This is the front of a CCS1 charging plug, the piece that enters the car and holds the contacts: 3,000 a year, outdoors, dropped now and then, 500 V.

z = 0 is the plug's shoulder, the car toward -z. IEC 62196-3 EE fixes the face: round shell 43.8 outside, 35.2 inside, 33.5 long; below it a lobe 28 high and 55 wide, centred 40.5 down. Contact places: (±7.85, 6.8), left empty; pilots (±10.65, -5.6); earth (0, -10.6); DC (±13.5, -40.5).

Contacts enter from behind and start at z -29.5. DC: 11.8 across, 12.6 from z 0 with an O-ring 10 x 1.5 in a groove 10.3 across from z 1.2 to 3.2, collar 14 from 4.3 to 6.3, car pin 8. Earth: 5.2, collar 8, pin 2.8. Pilots: 4, pin 1.5. A retainer closes them at z 6.3. The housing grips a flange between z 3.3 and 6.3; its opening is about 0.4 larger than the face all round. Mating takes 60 N.

It has to insulate, resist flame and keep its size in the wet, so I mould it in PBT-GF30 V0. The mould opens along the plug's axis, with 0.6° of draft: the round shell runs from 43.4 at its tip to 44.2 at its root, 43.8 on average.

Each contact gets its own tube. The DC tubes are 17 outside with walls of about 2 mm, and end in a 3 mm lip whose mouth narrows to 8.6: the 8 mm pin passes, the 11.8 contact cannot. Behind it the bore guides the shanks, a step at z 4.3 seats the DC and earth collars, and the bore round each DC shank is the O-ring's seat. A square edge at that step could cut the O-ring on its way in: it stands about 13.3 across, and the bore is 12.8. So each DC bore has a lead-in that opens from 12.8 at z 3.4, just behind the O-ring's groove, to 13.4 at z 4.3; that leaves the collar a seat 0.3 wide.

A 3 mm flange stands out 2.2 all round, so the housing overlaps it by about 1.8. A 0.6 blend eases the corner where the shell meets it, since a plug pushed sideways bends there most.

The standard makes the round shell 4.3 thick. A ring groove from behind, 3 deep, cores its root, which would otherwise sink.

The model, in CadQuery:

```python
"""CCS nose. The contact carrier. z = 0 is the plug's shoulder, and the vehicle lies toward -z."""

import math
import cadquery as cq

SIDES = (-1, 1)
DRAFT = 1
RIB_DRAFT = 0.6
ROOT_R = 0.7
J1772_OUT, J1772_IN, J1772_L = 43.8, 35.2, 33.5
J1772_POWER, J1772_PILOTS, J1772_EARTH = [(-7.85, 6.8), (7.85, 6.8)], [(-10.65, -5.6), (10.65, -5.6)], [(0, -10.6)]
CCS_DC_DROP, CCS_DC_PITCH, CCS_LOBE = 40.5, 27, 28
CCS_DC = [(side * CCS_DC_PITCH / 2, -CCS_DC_DROP) for side in SIDES]
NOSE_FRONT = 3.3
NOSE_BACK = 6.3
SHROUD_R = 0.6  # where a nose meets its flange, and the plug's bending is greatest
POWER_SHANK, POWER_COLLAR, COLLAR_Z, CONTACT_PLAY = 12.6, 14, 4.3, 0.1
LEAD_IN_Z, LEAD_IN_MOUTH = 3.1, 13.4  # the O-ring's lead-in: its cone starts there, as wide as the shank, and ends so wide at the collar's step
POWER_SOCKET = (11.8, 8.2, 26)
SOCKET_TIP = 4 - J1772_L
EARTH_BODY, EARTH_COLLAR, SIGNAL_BODY = 5.2, 8, 4
CCS_TUBES = ((J1772_POWER, 10.5, 4, EARTH_BODY, EARTH_BODY + 0.6, EARTH_COLLAR), (J1772_EARTH, 9.6, 3.2, EARTH_BODY, EARTH_BODY + 0.6, EARTH_COLLAR),
             (J1772_PILOTS, 7.2, 2, SIGNAL_BODY, SIGNAL_BODY + 0.6, SIGNAL_BODY + 0.6), (CCS_DC, 17, 8.6, POWER_SOCKET[0] + 2 * CONTACT_PLAY, POWER_SHANK, POWER_COLLAR))


def cones(d0, d1, z0, z1, places=((0, 0),)):
    """Drafted pegs or cores: d0 across at z0, d1 at the higher z1."""
    cone = cq.Solid.makeCone(d0 / 2, d1 / 2, z1 - z0)
    return cq.Workplane(origin=(0, 0, z0)).pushPoints(places).eachpoint(lambda loc: cone.moved(loc))


def level(piece, z):
    """The flat faces at that height."""
    return piece.faces("|Z").filter(lambda face: abs(face.Center().z - z) < 0.01)


def roots(piece, z, radius):
    """Blends whatever stands on those faces into them."""
    edges = [edge for face in level(piece, z).vals() for wire in face.innerWires() for edge in wire.Edges()]
    return piece.newObject(edges).fillet(radius)


def lean(length, angle=DRAFT):
    """What draft takes off a diameter over a length."""
    return 2 * length * math.tan(math.radians(angle))


def ccs_outline(grow, z, neck=30, radius=2):
    """The round J1772 shell and the DC lobe below it, larger all round by grow."""
    shell, lobe, side, end = J1772_OUT / 2 + grow, CCS_LOBE / 2 + grow, neck / 2 + grow, CCS_DC_PITCH / 2
    # centres of the rounds where the neck meets the shell and the lobe
    x = side + radius
    past = max(x - end, 0)  # how far the lower round sits beyond the lobe's straight top
    upper = -math.sqrt((shell + radius) ** 2 - x**2)
    rise = math.sqrt((lobe + radius) ** 2 - past**2)
    lower = rise - CCS_DC_DROP
    # where those rounds touch the shell and the lobe
    shell_x, shell_y = (c * shell / (shell + radius) for c in (x, upper))
    lobe_x = x - past * radius / (lobe + radius)
    lobe_y = rise * lobe / (lobe + radius) - CCS_DC_DROP

    outline = cq.Workplane(origin=(0, 0, z)).moveTo(-end, -CCS_DC_DROP - lobe).lineTo(end, -CCS_DC_DROP - lobe)
    if past > 0:
        outline = outline.threePointArc((end + lobe, -CCS_DC_DROP), (lobe_x, lobe_y))
    else:
        outline = outline.threePointArc((end + lobe, -CCS_DC_DROP), (end, lobe_y)).lineTo(lobe_x, lobe_y)
    outline = (
        outline.tangentArcPoint((side, lower), relative=False)
        .lineTo(side, upper)
        .tangentArcPoint((shell_x, shell_y), relative=False)
        .threePointArc((0, shell), (-shell_x, shell_y))
        .tangentArcPoint((-side, upper), relative=False)
        .lineTo(-side, lower)
        .tangentArcPoint((-lobe_x, lobe_y), relative=False)
    )
    if past == 0:
        outline = outline.lineTo(-end, lobe_y)
    return outline.threePointArc((-end - lobe, -CCS_DC_DROP), (-end, -CCS_DC_DROP - lobe)).close()


slim, middle = lean(J1772_L + NOSE_FRONT, RIB_DRAFT) / 2, (J1772_IN + J1772_OUT) / 4

nose = ccs_outline(2.2, NOSE_FRONT).extrude(NOSE_BACK - NOSE_FRONT)
shroud = cq.Solid.makeLoft([ccs_outline(-slim / 2, -J1772_L, 2, 1).val(), ccs_outline(slim / 2, NOSE_FRONT, 2, 1).val()], True)
nose = roots(nose.union(cq.Workplane(obj=shroud)), NOSE_FRONT, SHROUD_R)

nose = nose.cut(cones(J1772_IN + slim, J1772_IN - slim, -J1772_L, NOSE_FRONT))
nose = nose.cut(
    cq.Workplane(origin=(0, -CCS_DC_DROP, -J1772_L))
    .slot2D(CCS_DC_PITCH + CCS_LOBE - 4, CCS_LOBE - 4)
    .extrude(J1772_L + NOSE_FRONT, taper=RIB_DRAFT)
)

for places, outside, *_ in CCS_TUBES:
    nose = nose.union(cones(outside - 2 * slim, outside, 1 - J1772_L, NOSE_FRONT, places))
nose = level(nose, NOSE_FRONT).filter(lambda face: len(face.innerWires()) > 1).edges().fillet(ROOT_R)

# The contacts float in these, between the lip at the mouth and the retainer.
for places, _, mouth, body, shank, collar in CCS_TUBES:
    nose = nose.cut(cones(mouth + 1, mouth, 1 - J1772_L, SOCKET_TIP, places))
    nose = nose.cut(cones(body + CONTACT_PLAY / 2, shank + CONTACT_PLAY, SOCKET_TIP, 0, places))
    for d, z0, z1 in ((shank + CONTACT_PLAY, 0, COLLAR_Z), (collar + 2 * CONTACT_PLAY, COLLAR_Z, NOSE_BACK)):
        nose = nose.cut(cones(d, d + lean(z1 - z0, RIB_DRAFT), z0, z1, places))

# Leads each DC contact's O-ring past the step; the cone meets the bore's wall at z 3.4, behind the O-ring.
nose = nose.cut(cones(POWER_SHANK, LEAD_IN_MOUTH, LEAD_IN_Z, COLLAR_Z, CCS_DC))

groove = (
    cq.Sketch()
    .polygon([(middle - 1.4, NOSE_BACK), (middle - 1.1, NOSE_FRONT), (middle + 1.1, NOSE_FRONT), (middle + 1.4, NOSE_BACK), (middle - 1.4, NOSE_BACK)])
    .vertices("<Y")
    .fillet(1)
)
nose = nose.cut(cq.Workplane("XZ").placeSketch(groove).revolve(360, (0, 0), (0, 1)))  # cores the ring's root

result = nose
```
